In a hydraulic folding machine, a link at each end pulls the clamping beam down through a steel pin that rocks in a bronze bush. This part, on the pin's inner end, keeps the pin from sliding outward.
- The pin's end is 50 mm across, tapped M12 × 26 on its axis, and stands 0.2 mm proud of the beam's sleeve.
- The bush has a 50 mm bore and is 58 mm outside. Its end is flush with the sleeve, which is 95 mm outside.
- The part rocks with the pin and must not clamp it to the sleeve.
- The link's pull of 88 kN goes through the bush. Only side thrust arrives here.
- From the sleeve's face there are 46 mm to the end of the beam's lip. Part, screw and tool must go in there.
- Dusty workshop, oiled joint.
- 300 a year, two per machine.

What matters here is a running gap on one side and little room on the other. The cap is a plain disc of C45, turned and drilled from bar, 64 mm across and 10 mm thick.

At 64 mm it covers the end of the bush and another 3 mm of the sleeve all round, so side thrust also reaches steel. It is clamped against the pin, which stands 0.2 mm proud, so the same 0.2 mm stays free between cap and sleeve.

The screw is a countersunk M12 × 30. To draw it out takes 10.2 + 30 = 40 mm of the 46. A socket head would stand 12 mm further in and leave that much less room for the key. The countersink is 6.7 mm deep and leaves 3.3 mm of straight hole under it. The outer edge has a 1 mm chamfer.

The model, in OpenSCAD:

```openscad
// Beam pin cap. Its screw takes a short-arm key.

$fn = 96;

CAP_D = 64;
CAP_H = 10;
CHAMFER = 1;
CLEAR = 13.5;        // clearance hole for M12
COUNTERSINK = 26.9;  // diameter at the top face
eps = 0.01;

// Through hole with a 90 degree countersink, going down from z = 0.
module drill(d, depth, countersink) {
    sink = (countersink - d) / 2;

    translate([0, 0, -depth - eps])
        cylinder(d = d, h = depth + 2 * eps);
    translate([0, 0, -sink])
        cylinder(d1 = d, d2 = countersink + 2 * eps, h = sink + eps);
}

difference() {
    // Outline of (radius, z), revolved about z.
    rotate_extrude()
        polygon([
            [0, 0],
            [CAP_D / 2, 0],
            [CAP_D / 2, CAP_H - CHAMFER],
            [CAP_D / 2 - CHAMFER, CAP_H],
            [0, CAP_H]
        ]);

    translate([0, 0, CAP_H])
        drill(CLEAR, CAP_H, COUNTERSINK);
}
```
